A toy robot's right knee is bent by a long link from a crank. The link is also the silver armour that one sees on the hip. Sideways distances are from the robot's centre plane, outward.

- Upper pivot: a 4 mm crank pin, free from 26 mm out to its head at 49 mm. It turns at 40 rpm on a 9 mm throw.
- Lower pivot: a 3 mm pin, 94 mm below, which enters from outside and ends at 43.6 mm. It stands in the shin's side, whose inner face is at 55.7 mm.
- The thigh moves behind the link, and a fixed axle there ends at 40.5 mm.
- Push and pull of 64 N if the leg is held with the crank square to this link, more near dead centre.
- Painted finish, indoor use.
- 20,000 a year.

One piece does both jobs: a link and its visible cover. I mould it in ABS because it has to be painted silver, and the pins run in plain bores with 0.2 mm of play.

The body starts at 41.2 mm, 0.7 mm outside the axle's end. The two pins bear in different lanes, about 12 mm apart sideways, so a pull of 64 N tries to tip the link by 0.77 N m. A slender hub runs inward along the crank pin to 26.3 mm. That makes the upper bore 22.5 mm long, and the tipping force there is only about 34 N. The lower boss reaches out to 55.5 mm, 0.2 mm from the shin.

Between the pivots the armour is 20 mm wide and narrows to a bar of about 9 mm. Both are hollow from the back, with walls of 1.8 and 1.6 mm, so the outside shows no sink marks and the section is a stiff channel.

The part in CadQuery (millimetres):

```python
"""Hip plate right."""

from math import dist, radians, sqrt, tan
import cadquery as cq

WALL, DRAFT = 1.8, 0.7
PIN = 3.0
AXLE = 4.0
RUN = 0.2
BORE_TAPER = 0.02
LEAD_IN = 0.3
HIP_PLATE_L = 94.0
LEG_X = 37.0
SHIN_GAP = 18.7
COUPLER_X = 22.5
HIP_PLATE_X = 41.2
EYE_R = 4.5


def both(*half):
    """A symmetric outline from its right half, given from the bottom up."""
    return [*half, *((-u, v) for u, v in reversed(half) if u)]


def inset(outline, by):
    """The anticlockwise outline with its sides moved in, by one amount for each side."""
    lines = []
    for p, q, d in zip(outline, outline[1:] + outline[:1], by):
        a, b = (p[1] - q[1]) / dist(p, q), (q[0] - p[0]) / dist(p, q)
        lines.append((a, b, a * p[0] + b * p[1] + d))
    return [
        ((c * e - f * b) / (a * e - d * b), (a * f - d * c) / (a * e - d * b))
        for (a, b, c), (d, e, f) in zip(lines[-1:] + lines, lines)
    ]


def flat_loft(rings):
    """A ruled loft through polygons, with plane faces."""
    panes = [rings[0], rings[-1]]
    for low, high in zip(rings, rings[1:]):
        panes += [[low[k - 1], low[k], high[k], high[k - 1]] for k in range(len(low))]
    faces = [cq.Face.makeFromWires(cq.Wire.makePolygon(pane, close=True)) for pane in panes]
    return cq.Workplane(obj=cq.Solid.makeSolid(cq.Shell.makeShell(faces)))


def lean(a, b):
    return abs(b - a) * tan(radians(DRAFT))


def block(outline, a, b, edges, depth):
    """A drafted extrusion from a to b whose far edges are chamfered: edges across (one amount for each side) and depth along."""
    knee = b - depth
    levels = [
        (a, [0] * len(outline)),
        (knee, [lean(a, knee)] * len(outline)),
        (b, [v + lean(a, b) for v in edges]),
    ]
    return flat_loft([[cq.Vector(t, u, v) for u, v in inset(outline, by)] for t, by in levels])


def room(solid, opening, wall=WALL):
    """The inside of a convex solid, open on the face that looks the given way."""
    inner = cq.Workplane("XY").box(240, 240, 240)
    for face in solid.faces().vals():
        out = face.normalAt()
        origin = face.Center() + out * (1 if out.dot(cq.Vector(opening)) > 0.9999 else -wall)
        beyond = cq.Workplane(cq.Plane(origin=origin, normal=out)).rect(1000, 1000).extrude(500)
        inner = inner.cut(beyond)
    return inner


def turned(centre, *steps):
    """A solid of revolution along x through steps (diameter, place on the axis)."""
    line = [(steps[0][1], 0), *((t, d / 2) for d, t in steps), (steps[-1][1], 0)]
    return (
        cq.Workplane("XY", origin=(0, *centre))
        .polyline(line)
        .close()
        .revolve(360, (0, 0, 0), (1, 0, 0))
    )


def post(centre, d, a, b):
    """A boss or hole with one degree of draft, d across at a."""
    return turned(centre, (d, a), (d - 2 * abs(b - a) * tan(radians(1)), b))


def bore(centre, d, a, b):
    """A through hole for a pin: 2.8 long at its size, with the least draft and a lead-in toward both mouths."""
    mid, wide = (a + b) / 2, d + BORE_TAPER * ((b - a) / 2 - 1.4 - LEAD_IN)
    mouth = wide + 2 * LEAD_IN
    return turned(
        centre,
        (mouth, a - 0.5),
        (mouth, a),
        (wide, a + LEAD_IN),
        (d, mid - 1.4),
        (d, mid + 1.4),
        (wide, b - LEAD_IN),
        (mouth, b),
        (mouth, b + 0.5),
    )


def link(top, top_r, low, low_r, a, b):
    """A drafted extrusion from a to b of the band round two circles, one above the other."""
    s = (low_r - top_r) / (top - low)
    c = sqrt(1 - s * s)
    return (
        cq.Workplane("YZ", origin=(a, 0, 0))
        .moveTo(low_r * c, low + low_r * s)
        .lineTo(top_r * c, top + top_r * s)
        .threePointArc((0, top + top_r), (-top_r * c, top + top_r * s))
        .lineTo(-low_r * c, low + low_r * s)
        .threePointArc((0, low - low_r), (low_r * c, low + low_r * s))
        .close()
        .extrude(b - a, taper=DRAFT)
    )


RIGHT = (-1, 0, 0)


def make_hip_plate_left():
    x, end = HIP_PLATE_X, (0, -HIP_PLATE_L)
    armour = block(
        both((5, -54), (10, -44), (10, -13), (5.5, -7)),
        x, x + 10, [0.8, 0.8, 3.2, 3.2, 3.2, 0.8, 0.8, 2.5], 3,
    )
    bar = block(both((3.8, 4 - HIP_PLATE_L), (4.8, -30)), x, x + 8.3, [0.5] * 4, 0.5)
    # ribs on the bar's rear edge, toward +y
    ribs = (
        cq.Workplane("YZ", origin=(x, 0, 0))
        .pushPoints([(4.5, z) for z in (-66, -70, -74, -82)])
        .rect(2.2, 2.2)
        .extrude(7.4, taper=DRAFT)
    )
    space = (
        room(armour, RIGHT)
        .union(room(bar, RIGHT, 1.6))
        .cut(post(end, 2 * EYE_R - 0.4, x + 9, x - 2))
    )
    return (
        armour.union(bar)
        .union(link(0, 5.4, -14, 6, x, x + 7.6))
        .union(post(end, 2 * EYE_R, x, x + 8.5))
        .union(post((0, 0), 7.4, x + 1, COUPLER_X + 3.8))
        .union(post(end, 7, x + 8, LEG_X + SHIN_GAP - 0.2))
        .union(ribs)
        .cut(space)
        .cut(link(-6.4, 2.4, -14, 3.6, x - 1, x + 5.6))
        .cut(bore((0, 0), AXLE + RUN, COUPLER_X + 3.8, x + 7.6))
        .cut(bore(end, PIN + RUN, x, LEG_X + SHIN_GAP - 0.2))
    )


piece = make_hip_plate_left()

result = piece.mirror("YZ", (0, 0, 0))
```
